All supplies of a palletizing robot enter through one panel on the back of its base. Design that panel.

Datum: the panel's centre. The base has a flat seat round an opening 182 × 134 mm, its centre 1 mm low, with M6 threads at (±102, ±45) and (±50, ±75). A soft gasket lies between.

It carries:
- a power housing: cut-out 112 × 36, flange 140 × 43, four M4 on 130 × 32
- a signal socket M36, an air fitting M20 and a grease coupling M14
- a battery case, 60 × 58 through the panel, flange 88 × 64, two M4 76 apart, opened from outside
- behind the panel, an 80 × 56 circuit board on four M3 standoffs, 70 × 46 apart
- an M6 earth stud.

People pull on the plugs, and the hall is dusty. 200 a year.

Seven fittings in a 182 × 134 mm opening make this a layout job. The power housing is the widest, so it lies along the bottom with the air fitting beside it. The battery case stands upright at the upper right, leaving 2.5 mm between its flange and the power housing's. The board hangs upright behind the upper left, where the panel needs only four screw holes. Signal socket, grease coupling and earth stud fill the strip between.

The plate is 226 × 163 mm, so it covers the gasket and the eight screws. At 3.04 mm S235 stays flat between screws against the gasket and under a pulled plug.

Everything is a flat cut-out, so one laser pass makes it. The holes for socket, air and grease are 0.5 mm over thread size. Paint is masked on both faces round the earth stud, for contact.

The model, in build123d:

```python
"""Connector panel."""

import math
from collections import namedtuple
from build123d import *

Holes = namedtuple("Holes", "kind at spots d depth through sink")  # "at" is the face that is drilled, its z out of the metal
Bearing = namedtuple("Bearing", "bore outer width")
METRIC = {3: (0.5, 3.4, 5.5, 2.5, 6.5), 4: (0.7, 4.5, 7, 3, 8), 5: (0.8, 5.5, 8.5, 4, 10), 6: (1, 6.6, 10, 5, 11), 8: (1.25, 9, 13, 6, 15),
          10: (1.5, 11, 16, 8, 18), 12: (1.75, 13.5, 18, 10, 20), 16: (2, 17.5, 24, 14, 26), 20: (2.5, 22, 30, 17, 33)}
TAP_DRILL = {3: 2.5, 4: 3.3, 5: 4.2, 6: 5, 8: 6.8, 10: 8.5, 12: 10.2, 16: 14, 20: 17.5}
WASHERS = {10: Bearing(10.5, 20, 2), 12: Bearing(13, 24, 2.5), 16: Bearing(17, 30, 3)}  # ISO 7089, 300 HV


def z(height):
    return Pos(0, 0, height)


def polar(radius, angle):
    return radius * math.cos(math.radians(angle)), radius * math.sin(math.radians(angle))


def grid(xs, ys):
    return [(x, y) for x in xs for y in ys]


def both(value):
    return -value, value


def clear(at, spots, size, through, sink=0):
    return Holes("clear", at, tuple(spots), size, through, through, sink)


def plain(at, spots, diameter, through):
    return Holes("plain", at, tuple(spots), diameter, through, through, 0)


PANEL_SIZE, PANEL_T = (226, 163), 3.04
POWER_AT = (-16, -46)
POWER_FLANGE = (140, 43, 4)
POWER_CUTOUT = (112, 36)
POWER_HOLES = clear(z(POWER_FLANGE[2]), grid(both(65), both(16)), 4, POWER_FLANGE[2])
PANEL_SOCKETS = [(-3, 38, 36), (72, -46, 20), (9, 0, 14)]  # signal, air, grease for J1: x, y, thread
BOARD_AT = Pos(-58, 20) * Rot(0, 0, -90)
BOARD_SPOTS = grid(both(35), both(23))
BATTERY_AT = Pos(55, 22) * Rot(0, 0, 90)
BATTERY_SIZE = (60, 58, 62)
BATTERY_FLANGE = (88, 64, 3)
BATTERY_HOLES = clear(z(BATTERY_FLANGE[2]), grid(both(38), [0]), 4, BATTERY_FLANGE[2])
EARTH_HOLE = clear(z(PANEL_T), [(-17, -14)], 6, PANEL_T)  # the panel is left bare round it
PANEL_HOLES = clear(z(PANEL_T), [*grid(both(102), both(45)), *grid(both(50), both(75))], 6, PANEL_T)
PANEL_BOARD_HOLES = clear(BOARD_AT * z(PANEL_T), BOARD_SPOTS, 3, PANEL_T)
PANEL_BATTERY_HOLES = clear(BATTERY_AT * z(PANEL_T), BATTERY_HOLES.spots, 4, PANEL_T)
PANEL_POWER_HOLES = clear(Pos(*POWER_AT, PANEL_T), POWER_HOLES.spots, 4, PANEL_T)


def belt(posts):
    """The outline that runs anticlockwise round circles (x, y, radius); a negative radius is a hollow, 0 a corner."""
    runs = []
    for (x0, y0, r0), (x1, y1, r1) in zip(posts, [*posts[1:], posts[0]]):
        way = math.degrees(math.atan2(y1 - y0, x1 - x0) - math.acos((r0 - r1) / math.hypot(x1 - x0, y1 - y0)))
        runs.append((Vector(x0, y0) + polar(r0, way), Vector(x1, y1) + polar(r1, way), way))
    edges = []
    for (x, y, r), (_, arrive, way_in), (leave, onward, way_out) in zip(posts, [runs[-1], *runs], runs):
        if r:
            turn = (way_out - way_in) % 360 - (360 if r < 0 else 0)
            edges.append(Edge.make_three_point_arc(arrive, Vector(x, y) + polar(r, way_in + turn / 2), leave))
        edges.append(Edge.make_line(leave, onward))
    return Face(Wire(edges))


def rounded(corners):
    """A polygon, anticlockwise, with a radius at each corner (x, y, radius)."""
    posts = []
    for before, (x, y, r), after in zip([corners[-1], *corners], corners, [*corners[1:], corners[0]]):
        a, b = (Vector(p[0] - x, p[1] - y).normalized() for p in (before, after))
        centre = Vector(x, y) + (a + b) * (r / abs(a.cross(b).Z) if r else 0)
        posts.append((centre.X, centre.Y, math.copysign(r, b.cross(a).Z)))
    return belt(posts)


def oblong(width, height, radius, x=0.0, y=0.0):
    return rounded([(x + sx * width / 2, y + sy * height / 2, radius) for sx, sy in ((-1, -1), (1, -1), (1, 1), (-1, 1))])


def spun(points):
    """A solid of revolution about z from its half section (radius, z)."""
    return Solid.revolve(Face(Wire.make_polygon([(r, 0, h) for r, h in points])), 360, Axis.Z)


def drill_size(holes):
    return TAP_DRILL[holes.d] if holes.kind == "tap" else METRIC[holes.d][1] if holes.kind in ("clear", "washer") else holes.d


def sink_size(holes):
    return WASHERS[holes.d].outer + 1 if holes.kind == "washer" else METRIC[holes.d][4]


def drill(*patterns):
    """Cuts hole patterns in the open part. Threads are plain, at the major diameter; blind ones end in the tap drill's point."""
    cutters = []
    for holes in patterns:
        r = drill_size(holes) / 2
        depth = holes.through or holes.depth + (3 * METRIC[holes.d][0] if holes.kind == "tap" else 0)
        mouth, step = (holes.d / 2, holes.depth) if holes.kind == "tap" else (sink_size(holes) / 2, holes.sink) if holes.sink else (r, depth)
        rest = [(r, -step), (r, -depth)] if step < depth else []
        cutter = spun([(0, 0), (mouth, 0), (mouth, -step), *rest, (0, -depth - (0 if holes.through else 0.6 * r))])
        cutters += [holes.at * Pos(*spot) * cutter for spot in holes.spots]
    add(cutters, mode=Mode.SUBTRACT)


sockets = [plain(z(PANEL_T), [(x, y)], d + 0.5, PANEL_T) for x, y, d in PANEL_SOCKETS]
with BuildPart() as panel:
    extrude(oblong(*PANEL_SIZE, 6), PANEL_T)
    extrude(BATTERY_AT * oblong(BATTERY_SIZE[0] + 1, BATTERY_SIZE[1] + 1, 3), PANEL_T, mode=Mode.SUBTRACT)
    extrude(oblong(*POWER_CUTOUT, 2, *POWER_AT), PANEL_T, mode=Mode.SUBTRACT)
    drill(PANEL_HOLES, PANEL_BOARD_HOLES, PANEL_BATTERY_HOLES, PANEL_POWER_HOLES, EARTH_HOLE, *sockets)

result = panel.part
```
